One gearmotor drives two boom spools at once through this gear, in vacuum and without oil. A single piece is made each year.

- Mates: two aluminium gears, one each side, module 0.8, 118 teeth, 20° pressure angle, 4 mm thick, their axes 62.47 mm from this one.
- Shaft: 3 mm, with a flat 0.3 mm deep, coming from above.
- Heights over the base plate: the mating gears lie from 2 to 6 mm; the motor's bracket begins at 13 mm, and the heads of the two motor screws, 5.5 mm from the axis and 4 mm across, hang from it down to 11.4 mm; the shaft ends at 2.5 mm.
- Torque: 0.3 N·m in work, 0.45 N·m at most; one spool may take all of it.
- Speed: 20° a second, both ways, for about 110 turns.
- Temperature: down to -80 °C.
- It must come off the shaft for service.

The centre distance fixes the teeth: 2 × 62.47/0.8 is 156 in all, less 118 leaves 38. The nominal distance is 62.40 mm. The extra 0.07 mm and teeth thinned by 0.08 mm give the backlash that dry gears need in the cold.

The teeth are 4 mm wide, like their mates'. If one spool takes 0.45 N·m, the tooth force is 0.45/0.0152 = 30 N, and the root stress 30/(4 × 0.8 × 0.38) = 25 MPa. Strength therefore does not choose the material; wear does. This gear turns three times as often as its mates, so it is stainless steel against their aluminium. Bare, the pair would gall in vacuum: the teeth need a bonded dry film of molybdenum disulphide before the gear is fitted.

A hub 9 mm across stands above the teeth and brings the length to 8.5 mm, 2.5 mm short of the bracket and 0.9 mm short of the screw heads under it. Its 3 mm wall holds an M2.5 set screw that bears on the shaft's flat and is reached from the side.

The blank is turned and reamed, then hobbed, so teeth and bore run true.

The model, in FreeCAD:

```python
"""Pinion. Its underside is on z = 0, 2 mm over the base plate."""

import math
import FreeCAD as App
import Part
from FreeCAD import Vector


def polar(r, degrees):
    return Vector(r * math.cos(math.radians(degrees)), r * math.sin(math.radians(degrees)), 0)


UP = Vector(0, 0, 1)
RIGHT = Vector(1, 0, 0)
MODULE = 0.8
PINION_TEETH = 38
GEAR_T = 4
GEAR_PLAY = 0.08
GEARMOTOR_SHAFT = 3
PINION_L, PINION_HUB = 8.5, 9


def rod(point, way, d, length):
    return Part.makeCylinder(d / 2, length, point, way)


def teeth(module, count, backlash):
    """The outline of a spur gear with 20 degree involutes, a tooth on +x."""
    pitch, base = module * count / 2, module * count / 2 * math.cos(math.radians(20))
    root, tip = pitch - 1.25 * module, pitch + module

    def half(r):
        roll = math.acos(min(base / r, 1))
        return math.degrees((math.pi * module / 2 - backlash) / (2 * pitch) + math.tan(math.radians(20)) - math.radians(20) - math.tan(roll) + roll)

    edges = []
    for k in range(count):
        middle = 360 * k / count
        rise, fall = ([polar(r, middle + side * half(r)) for r in (root, pitch, tip)] for side in (-1, 1))
        edges += [Part.Arc(*rise).toShape(),
                  Part.LineSegment(rise[2], fall[2]).toShape(),
                  Part.Arc(*fall[::-1]).toShape(),
                  Part.LineSegment(fall[0], polar(root, middle + 360 / count - half(root))).toShape()]
    return Part.Face(Part.Wire(edges))


PINION_SCREW_Z = (GEAR_T + PINION_L) / 2

pinion = teeth(MODULE, PINION_TEETH, GEAR_PLAY).extrude(UP * GEAR_T)
pinion = pinion.fuse(rod(Vector(0, 0, GEAR_T), UP, PINION_HUB, PINION_L - GEAR_T))
pinion = pinion.cut(rod(Vector(0, 0, 0), UP, GEARMOTOR_SHAFT, PINION_L))
pinion = pinion.cut(rod(Vector(0, 0, PINION_SCREW_Z), RIGHT, 2.5, PINION_HUB))

result = pinion.removeSplitter()
Part.show(result)
```
